Users set a ten-step rotary switch, deep inside a control box, with a screwdriver from outside the lid. This part passes the turn down to it.

- Datum: the switch's axis, at the board's top face.
- The switch's rotor is flush with the housing at z 2.5 and 4.4 in diameter. It has a screwdriver slot 0.8 wide, 3.2 long and 1 deep. The sizes of rotor and slot are estimates. Steps are 36° apart, and the detent is in the switch.
- The lid's hole is 5.4 in diameter, from z 19.1 to the outer face at z 22. Round its lower end is a flat ring, 8 outside.
- It goes in from inside the lid, must not fall out through the hole, and must show which step is set.
- Stray fingers must not turn it. The board is supported under the switch and takes the screwdriver's push.
- A hand on the lid can lower it by about 0.1; the dial must not jam.
- 0 to 40 °C, no grease. Quantity: 5,000 a year.

The distance from lid to switch makes this a long, thin part that turns dry in a plastic hole, which suits moulded acetal. It is drawn along its axis and parted at the collar.

The head is 5.2 in diameter, 0.1 clear a side, and ends 0.6 below the lid's face, where fingers cannot turn it. Its 1 mm screwdriver slot runs out at one end only and so serves as the pointer.

A 7.6 collar under the lid keeps the spindle in. With the stem resting on the rotor, the collar has 0.3 of end play, three times the lid's movement. If the box is turned over and the spindle drops by that 0.3, the blade is still 0.6 deep in its slot.

The stem is 3.2 thick at the switch and drafted 0.5°. The blade is 0.7 x 3 at its root and 0.9 long. It tapers by 6° a side to find the slot. Its clearance there allows 2 to 3° of backlash each way, small against 36° steps. As the slot's sizes are estimates, they must be measured on a switch before the mould is cut.

The blade enters the slot either way round. Half a turn out, the pointer would show a step five away from the one set, so spindle and switch must both be set to 0 when the box is put together.

The part in CadQuery (millimetres):

```python
"""Dial spindle. The top of its collar is z = 0."""

import math

import cadquery as cq

HEIGHT = 28.5
CORE_DRAFT = 1
PIN_DRAFT = 0.5
FIT, PLAY = 0.1, 0.2  # clearances: at bought parts, and between mouldings
PANEL_H = 1.5
TOP_Z = HEIGHT + PANEL_H
BOARD_TOP = 8
LEAD_IN = 0.4
DIAL_HOLE = 5.4
DIAL_SUNK, DIAL_HEAD_H, DIAL_SLOT_L, DIAL_SLOT_W, DIAL_SLOT_DEEP = 0.6, 2.6, 3, 1, 1.8
COLLAR_D = 7.6
COLLAR_T = 1.5
STEM_D = 3.2
SWITCH_H = 2.5
ROTOR_SLOT_L = 3.2
ROTOR_SLOT_W = 0.8
ROTOR_SLOT_DEEP = 1
BLADE_TAPER = 6
SWITCH_TOP = BOARD_TOP + SWITCH_H
COLLAR_Z = TOP_Z - DIAL_SUNK - DIAL_HEAD_H

stem_l = COLLAR_Z - SWITCH_TOP
head_r = (DIAL_HOLE - PLAY) / 2
head_slope = math.tan(math.radians(CORE_DRAFT))
stem_slope = math.tan(math.radians(PIN_DRAFT))

# Stem, collar and head, with the lead-in at the top
spindle = (
    cq.Workplane("XZ")
    .polyline(
        [
            (0, -stem_l),
            (STEM_D / 2, -stem_l),
            (STEM_D / 2 + (stem_l - COLLAR_T) * stem_slope, -COLLAR_T),
            (COLLAR_D / 2, -COLLAR_T),
            (COLLAR_D / 2, 0),
            (head_r, 0),
            (head_r - (DIAL_HEAD_H - LEAD_IN) * head_slope, DIAL_HEAD_H - LEAD_IN),
            (head_r - DIAL_HEAD_H * head_slope - LEAD_IN, DIAL_HEAD_H),
            (0, DIAL_HEAD_H),
        ]
    )
    .close()
    .revolve(360, (0, 0, 0), (0, 1, 0))
)

# The screwdriver slot runs out at one end, as a pointer
slot = (
    cq.Workplane("XY", origin=(0, 0, DIAL_HEAD_H))
    .center(0, (DIAL_HOLE - DIAL_SLOT_L) / 2)
    .rect(DIAL_SLOT_W, DIAL_HOLE)
    .extrude(-DIAL_SLOT_DEEP, taper=CORE_DRAFT)
)

# A tapered blade drives the screwdriver slot of the switch's rotor
blade = (
    cq.Workplane("XY", origin=(0, 0, -stem_l))
    .rect(ROTOR_SLOT_W - FIT, ROTOR_SLOT_L - PLAY)
    .extrude(FIT - ROTOR_SLOT_DEEP, taper=BLADE_TAPER)
)

result = spindle.cut(slot).union(blade)
```
